Two round wells in the top of a robot's inner link need closing, so 1,200 pieces a year, one design for both. Each well is 75 mm in diameter and 8 mm deep, with a 30° lead-in 1 mm deep at its mouth.

Measured from the well's floor and axis: in the first well eight screw heads stand 5 mm high, out to a radius of 27.5 mm, and a 2.5 mm vent opens in the floor at a radius of 35.5 mm. The second well has a 6.6 mm hole in its centre. Neither vent may be covered.

The piece should end about flush with the link and show no screws. Fitters must be able to take it out without marking the paint. It carries no load but must stay put when the arm brakes hard. Indoor use, and it is in plain view.

With no screws allowed, an O-ring has to do the holding. The cap is 74.9 mm across, with a groove of 71.6 mm diameter for a 71 x 2 ring. That leaves 1.7 mm for the 2 mm cord, a squeeze of 15 %. The well's lead-in closes the ring as the cap is pushed down. The vents let air out, so the cap does not spring back. A suction cup draws it, or a rod through the second well's hole.

It is turned from 6061 bar and faced bright, since it is seen. The underside is hollowed to 67 mm and leaves a 2.5 mm roof, whose inner face is 5.8 mm above the floor: 0.8 mm over the screw heads. A bevel at the foot of the rim runs out to a radius of 35.5 mm and uncovers half of the small vent.

The top stands 0.3 mm proud with its edge broken, and has a small centre mark.

The model, in CadQuery:

```python
"""Cap."""

import cadquery as cq

LEAD_IN = 0.5
CAP_D = 75
CAP_SINK = 8
CAP_PROUD = 0.3
CAP_MARK = 2
CAP_PLAY = 0.1
CAP_TOP = 2.5
CAP_BORE = 67
CAP_GROOVE_D = 71.6
CAP_GROOVE_W = 2.65
CAP_GROOVE_Z = 3.8
CAP_RELIEF = 2


def half_section(*points):
    """A turned outline, (radius, height), to revolve about Z."""
    return cq.Workplane("XZ").polyline(points).close()


r, h = (CAP_D - CAP_PLAY) / 2, CAP_SINK + CAP_PROUD
cap = half_section(
    (CAP_BORE / 2 + CAP_RELIEF, 0),
    (r - LEAD_IN, 0),
    (r, LEAD_IN),
    (r, h - CAP_PROUD),
    (r - CAP_PROUD, h),
    (CAP_MARK / 2, h),
    (0, h - CAP_MARK / 2),
    (0, h - CAP_TOP),
    (CAP_BORE / 2, h - CAP_TOP),
    (CAP_BORE / 2, CAP_RELIEF),
).revolve(360, (0, 0, 0), (0, 1, 0))

# O-ring groove
groove = (
    cq.Workplane("XY")
    .workplane(offset=CAP_GROOVE_Z)
    .circle(CAP_D)
    .circle(CAP_GROOVE_D / 2)
    .extrude(CAP_GROOVE_W / 2, both=True)
)

result = cap.cut(groove)
```
